We need a flat barrier for a centrifuge tube that keeps a poured sample off the heavier liquid beneath. Cells up to 20 µm must pass it in the spin. When the tube is turned over, 42 mm of liquid (1.077 g/ml, surface tension about 0.05 N/m) must stay behind it.

It is carried by a polypropylene ring. Measured from the common centre, the ring has an 18 mm opening and twelve small ports whose outer edges lie on a 24.8 mm circle. The barrier has to cover them all. At that level the ring's own edge is 26.7 mm across, and nothing may show beyond it. Eight lugs in the ring's mould, each 0.8 mm wide, centre the barrier on a 25.8 mm circle and leave notches in that edge. The part is sterilised by gamma rays, stays wet for up to a year at 4 to 40 °C, and is used once. Quantity: 200,000 a year.

Air must not break through a wet pore. The hanging liquid pulls with 1,077 x 9.81 x 0.042 = 0.44 kPa, while a 40 µm pore holds 4 x 0.05 / 0.00004 = 5 kPa. The same pore is twice as wide as the largest cell, so woven cloth of that grade does both jobs.

Polyester is chosen because the ring can then be moulded round it: it melts at about 250 °C, above the usual 220 °C of a polypropylene melt.

The disc is 25.8 mm across. That leaves 0.5 mm of cloth beyond the ports to be buried, and nearly as much plastic outside it, except at the eight lugs, where the edge of the cloth lies bare in the notches. At 0.1 mm thick it is bought on the roll and cut with a steel-rule die. A plain circle needs no orientation when it is laid in the mould.

The part in FreeCAD (millimetres):

```python
"""Mesh."""

import FreeCAD as App
import Part
from FreeCAD import Vector

MESH_D = 25.8
MESH_T = 0.1

# Woven polyester with 40 micron pores, drawn as a plain disc
mesh = Part.makeCylinder(MESH_D / 2, MESH_T, Vector(0, 0, -MESH_T / 2))

result = mesh
Part.show(result)
```
